Each end of a long rotating brush needs a coupling that lets a technician take the brush out sideways while its shafts stay in their bearings. The brush core is a square aluminium tube, 32 mm outside with 2 mm walls, cross-drilled 5 mm at 29 mm in from its end. Outward from that same end, a 15 mm shaft begins at 2.5 mm, has a tapped M6 cross hole at 9 mm, and enters a bearing housing at 18 mm. Brush sleeves with a 48 mm core, or a 49.5 mm spring pressing with 62 N, must be held on the tube. Peak torque is 3.6 N m, out in dust and dew, and 6,000 couplings are needed a year.

Sideways removal calls for an open slot. It is 15.05 mm wide, runs from the rim to the centre of the head, and lays the shaft on the brush's axis; one M6 screw then holds it. A flat, 18 mm from the axis, seats the screw's head.

The rest is round, so the plug is turned from 6061-T6 and then milled. Its spigot, 27.8 mm across and 42 mm long, fits the tube's 28 mm inside, and a 5 mm cross pin drives it: 3.6 N m puts 130 N on each side.

The head is 50 mm across, enough to hold sleeves and spring, and 16 mm long, which leaves 2 mm to the bearing housing. A 16 mm hollow takes weight out of the spigot.

The part in OpenSCAD (millimetres):

```openscad
// Brush plug. Z runs outward along the brush's axis, and the tube's end lies at z = -58.

$fn = 96;
eps = 0.01;

// sizes of the machine round the brush; here they only set where z = 0 lies
MODULE = 2256;
ROW_PLAY = 34;
WHEEL_D = 124;
END_Y = (MODULE + ROW_PLAY + WHEEL_D) / 2;  // middle of the brush to z = 0
CLEAR_6 = 6.6;
LEAD = 0.5;
SHAFT_D = 15;
SLEEVE_L = 100;
SLEEVES = 21;
EDGE_SLEEVE_L = 85;
TUBE_W = 32;
TUBE_WALL = 2;
SPRING_L = 28;
BRUSH_L = SLEEVES * SLEEVE_L + 2 * EDGE_SLEEVE_L + SPRING_L;
BRUSH_END_Z = BRUSH_L / 2 - END_Y;
PLUG_L = 42;
PLUG_HEAD_D = 50;
PLUG_HEAD = 16;
PLUG_FLANGE = 2;
PLUG_FLAT = 18;
PLUG_HOLLOW = [16, 36];  // diameter, depth
PLUG_PIN_D = 5;
PLUG_PIN_Z = BRUSH_END_Z - 29;
PLUG_SCREW_Z = BRUSH_END_Z + 9;

ACROSS = [0, 90, 0];  // turns a hole along Z into one along X
PLUG_D = TUBE_W - 2 * TUBE_WALL - 0.2;
PLUG_SLOT = SHAFT_D + 0.05;

r = PLUG_D / 2;
rim = PLUG_HEAD_D / 2;
foot = BRUSH_END_Z - PLUG_L;
floor = BRUSH_END_Z + PLUG_FLANGE;
top = BRUSH_END_Z + PLUG_HEAD;
hollow = PLUG_HOLLOW[0] / 2;
deep = foot + PLUG_HOLLOW[1];

module cross_hole(d, z) {
    translate([0, 0, z])
        rotate(ACROSS)
            cylinder(d = d, h = PLUG_HEAD_D + 2 * eps, center = true);
}

module plug() {
    difference() {
        rotate_extrude()
            polygon([
                [0, deep], [hollow, deep], [hollow, foot], [r - 1, foot],
                [r, foot + 1], [r, BRUSH_END_Z], [rim, BRUSH_END_Z],
                [rim, top - LEAD], [rim - LEAD, top], [0, top]
            ]);

        // slot for the shaft, open at the rim, and the flat opposite
        translate([0, 0, floor])
            linear_extrude(top - floor + eps) {
                hull()
                    for (x = [-rim, 0])
                        translate([x, 0]) circle(d = PLUG_SLOT);
                translate([PLUG_FLAT, -rim]) square([rim, 2 * rim]);
            }

        cross_hole(CLEAR_6, PLUG_SCREW_Z);
        cross_hole(PLUG_PIN_D, PLUG_PIN_Z);
    }
}

plug();
```
